Between a field robot's hull and each of its track frames there is a gap of 15 mm, which has to be bridged where the two are bolted together. Six M12 bolts cross it in three columns 205 mm apart and two rows 50 mm apart; take their middle as datum. The hull's side is 4 mm steel, stiffened by cross walls 33 mm behind and 223 mm ahead of the datum. Each track frame brings in 1.7 kN of weight, and a stump can push it sideways with 2 kN, 563 mm ahead. The robot is over its mass limit, so weight counts. Ten pieces a year, exposed to mud.

The hull's thin side would bend locally if six loose spacers stood on it. One plate across all the bolts spreads the load and carries it to the cross walls.

It is 460 mm long, so its front end reaches 230 mm ahead of the middle and passes the forward wall by 7 mm. At 90 mm high it leaves 20 mm from each bolt row to the edge.

The full 15 mm thickness in aluminium weighs about 1.1 kg; in steel it would be about three times that. Two windows of 150 × 46 mm between the bolt columns take out a third of the plate, where no bolt clamps it. Laser cutting makes the outline, windows and 13.5 mm holes in one go, and powder coating protects it from wet soil.

The model, in build123d:

```python
"""Frame packer."""

from build123d import *

CUT = Mode.SUBTRACT
CLEAR = {3: 3.4, 4: 4.5, 5: 5.5, 6: 6.6, 8: 9, 10: 11, 12: 13.5, 16: 17.5}
TRACK_Y = 285
HULL_Y = 190
FRAME_HALF = 80
FRAME_BOLT_X, FRAME_BOLT_Z = (-300, -95, 110), (134, 184)
PACKER_L, PACKER_H, PACKER_WINDOW, PACKER_T = 460, 90, (150, 46), TRACK_Y - FRAME_HALF - HULL_Y

pitch, apart = FRAME_BOLT_X[1] - FRAME_BOLT_X[0], FRAME_BOLT_Z[1] - FRAME_BOLT_Z[0]
with BuildPart() as packer:
    with BuildSketch():
        RectangleRounded(PACKER_L, PACKER_H, 8)
        with GridLocations(pitch, apart, 3, 2):
            Circle(CLEAR[12] / 2, mode=CUT)
        with GridLocations(pitch, 0, 2, 1):
            RectangleRounded(*PACKER_WINDOW, 12, mode=CUT)
    extrude(amount=PACKER_T / 2, both=True)

result = packer.part
```
